Seven of these lie side by side and form the table of a benchtop training machine. Everything else is screwed to that table, at places the fitter adjusts.

- Table: 710 mm long between two edge members, 700 mm wide over the seven.
- Edge members: two M5 screws enter each end, 25 and 75 mm from the plank's side and 15 mm below the table surface. They reach in 14 mm.
- Fixings on top: T-slot nuts for slot 6, with a body 10 mm wide and 3.4 mm high. They must slide the whole length, in rows 25 mm apart; a row may be missing at a seam.
- Height available: 30 mm below the table surface.
- Load: 70 N anywhere along one plank, with less than 0.5 mm of sag.
- Dry classroom.
- 700 a year.

Long slots in a light, stiff table call for a hollow aluminium section. A stock anodised 6063 profile, 100 wide and 25 high, has them already, so the shop only saws it to 710 and taps it.

Three slots lie at 25, 50 and 75 from the side. Each is 6.2 wide at the mouth and 11 wide inside, under a 1.8 lip, so the 10 mm nut body slides freely. The fourth row would fall on the seam and is left out.

Two round ports run the whole length, 10 above the underside. They are tapped M5, 16 deep, at both ends, so no cross-drilling is needed.

Counting only the two 1.8 skins, the section has about 44,000 mm⁴. 70 N at mid-span then sags it 70 x 710³ / (48 x 70,000 x 44,000) = 0.17 mm. The top edges are bevelled by 2, and a 6 mm groove runs along each side.

The model, in FreeCAD:

```python
"""Plank. x runs along it from one end, y across it from one side, and z up from its underside; the table surface is z = 25."""

import math
import FreeCAD as App
import Part
from FreeCAD import Vector

X = Vector(1, 0, 0)
CORE = {2: 1.6, 3: 2.5, 4: 3.3, 5: 4.2, 8: 6.8, 16: 14.5}
PLANK_L = 710
PLANK_W = 100
PLANK_H = 25
PLANK_WALL = 1.8
SLOT_PITCH, SLOT_W, SLOT_ROOM, SLOT_DEPTH, SEAM = 25, 6.2, 11, 7, 2
PORT_YS, PORT_Z, GROOVE_W, GROOVE_DEPTH = (25, 75), 10, 6, 3


def corners(outline):
    """For each (y, z) or (y, z, radius) of a closed outline: where its arc starts, its middle and its end."""
    points = [Vector(0, p[0], p[1]) for p in outline]
    for before, here, after, given in zip(points[-1:] + points, points, points[1:] + points[:1], outline):
        r = given[2] if len(given) > 2 else 0
        if not r:
            yield here, here, here
            continue
        back, on = (before - here).normalize(), (after - here).normalize()
        half = back.getAngle(on) / 2
        middle = here + (back + on).normalize() * (r / math.sin(half) - r)
        yield here + back * (r / math.tan(half)), middle, here + on * (r / math.tan(half))


def outline_wire(outline):
    arcs, edges = list(corners(outline)), []
    for (start, middle, end), following in zip(arcs, arcs[1:] + arcs[:1]):
        if (end - start).Length > 1e-6:
            edges.append(Part.Arc(start, middle, end).toShape())
        if (following[0] - end).Length > 1e-6:
            edges.append(Part.LineSegment(end, following[0]).toShape())
    return Part.Wire(edges)


def mirrored(half):
    """The other half of an outline, on the far side of y = 0."""
    return [(-p[0], *p[1:]) for p in reversed(half)]


SLOT_YS = range(SLOT_PITCH, PLANK_W, SLOT_PITCH)


def plank_section():
    """Outline and hollows in (y, z): three T-slots, each on a web, and a screw port in the outer webs."""
    skin, neck, room, wall = PLANK_H - PLANK_WALL, SLOT_W / 2, SLOT_ROOM / 2, PLANK_WALL
    floor, low, high = PLANK_H - SLOT_DEPTH, (PLANK_H - GROOVE_W) / 2, (PLANK_H + GROOVE_W) / 2
    side = [(0, 0, 0.5), (0, low), (GROOVE_DEPTH, low, 0.5), (GROOVE_DEPTH, high, 0.5), (0, high), (0, PLANK_H - SEAM), (SEAM, PLANK_H)]
    slot = [(neck, PLANK_H, 0.4), (neck, skin), (room, skin), (room, floor, 0.4)]
    outline = [(PLANK_W - p[0], *p[1:]) for p in side]
    outline += [(y + p[0], *p[1:]) for y in reversed(SLOT_YS) for p in slot + mirrored(slot)] + side[::-1]

    def flank(y):
        """One side of a hollow, from the bottom up, measured from the web or side wall at y."""
        if y in (0, PLANK_W):
            rib = GROOVE_DEPTH + wall
            return [(wall, wall, 0.5), (wall, low - wall, 0.5), (rib, low - wall, 1), (rib, high + wall, 1), (wall, high + wall, 0.5), (wall, skin - 1), (wall + 1, skin)]
        boss = [(wall / 2, PORT_Z - 4.5), (4, PORT_Z - 2.5, 2), (4, PORT_Z + 2.5, 2), (wall / 2, PORT_Z + 4.5)] if y in PORT_YS else []
        return [(wall / 2, wall, 0.5), *boss, (wall / 2, floor - wall, 0.5), (room + wall, floor - wall, 1), (room + wall, skin, 0.5)]

    hollows = [[(y + SLOT_PITCH - p[0], *p[1:]) for p in flank(y + SLOT_PITCH)] + [(y + p[0], *p[1:]) for p in reversed(flank(y))] for y in range(0, PLANK_W, SLOT_PITCH)]
    ports = [Part.Wire(Part.Circle(Vector(0, y, PORT_Z), X, CORE[5] / 2).toShape()) for y in PORT_YS]
    return [outline_wire(outline)] + [outline_wire(hollow) for hollow in hollows] + ports


# M5 threads, 16 deep, in both ends of the screw ports
PLANK_HOLES = [Part.makeCylinder(5 / 2, 16, Vector(x, y, PORT_Z), way) for x, way in ((0, X), (PLANK_L, X * -1)) for y in PORT_YS]

section = Part.makeFace(plank_section(), "Part::FaceMakerBullseye")
plank = section.extrude(X * PLANK_L).cut(PLANK_HOLES)

result = plank
Part.show(result)
```
